Two upright side plates, each 3 mm thick, carry a small rocking arm in a card feeder. They are held at the foot only. Design the piece that ties them together near the top and keeps their inner faces 42 mm apart.

Each plate has one 2.9 mm hole for it, the two in line; take that line as the datum. At its highest, the moving arm comes to 4.8 mm below the line, and to 3 mm below it 13 mm further forward. At that height it leaves 13 mm free in front of the line and 9 mm behind it. Above, there are 13 mm to the machine's roof.

The load is light: the arm weighs 1.3 N and swings through a few degrees. The plates must come off again, since the arm goes in from the side. The feeder works indoors. We build 30 a year, with one of these in each.

The job is to hold a distance, so the length matters most: 42 mm between two square ends. A plain bar does it, laser-cut from 6 mm acrylic sheet.

Lying flat, the bar reaches only 3 mm below the screw line, which leaves about 0.8 mm above the moving arm at the bar's front edge. It is 14 mm wide, 7 mm to each side of the line, inside the 13 and 9 mm that are free. That width also gives each side plate a broad end face to sit against, which helps to keep it upright.

Each end has one M2.5 thread in the middle of its face, 6 mm deep in a hole drilled to 7 mm. A screw 8 mm long passes the 3 mm plate and engages 5 mm, two diameters. With a screw at each end, one side plate can be taken off for the arm while the other stays on the bar.

The model, in build123d:

```python
"""Head bridge. The origin is midway between the ends on the underside, 3 mm below the screw line, which runs along y."""

from functools import cache
from build123d import *

SHEET = 6
TAP_D = 2.5
TAP_CORE = 2.05
EDGE_TAP, EDGE_DRILL = 6, 7  # in the edge of a plate
CHEEK_Y = 21
BRIDGE_W = 14
ON_FLOOR = (Align.CENTER, Align.CENTER, Align.MIN)
SIDES = (-1, 1)


def pointing(point, way):
    return Location(Plane(point, z_dir=way))


BRIDGE_EDGE_HOLES = [((0, s * CHEEK_Y, SHEET / 2), (0, -s, 0)) for s in SIDES]


@cache
def edge_tap():
    """A blind tapped hole with its core, running +z from the mouth."""
    with BuildPart() as hole:
        Cylinder(TAP_D / 2, EDGE_TAP, align=ON_FLOOR)
        Cylinder(TAP_CORE / 2, EDGE_DRILL, align=ON_FLOOR)
    return hole.part


with BuildPart() as bridge:
    Box(BRIDGE_W, 2 * CHEEK_Y, SHEET, align=ON_FLOOR)
    with Locations(*[pointing(*hole) for hole in BRIDGE_EDGE_HOLES]):
        add(edge_tap(), mode=Mode.SUBTRACT)

result = bridge.part
```
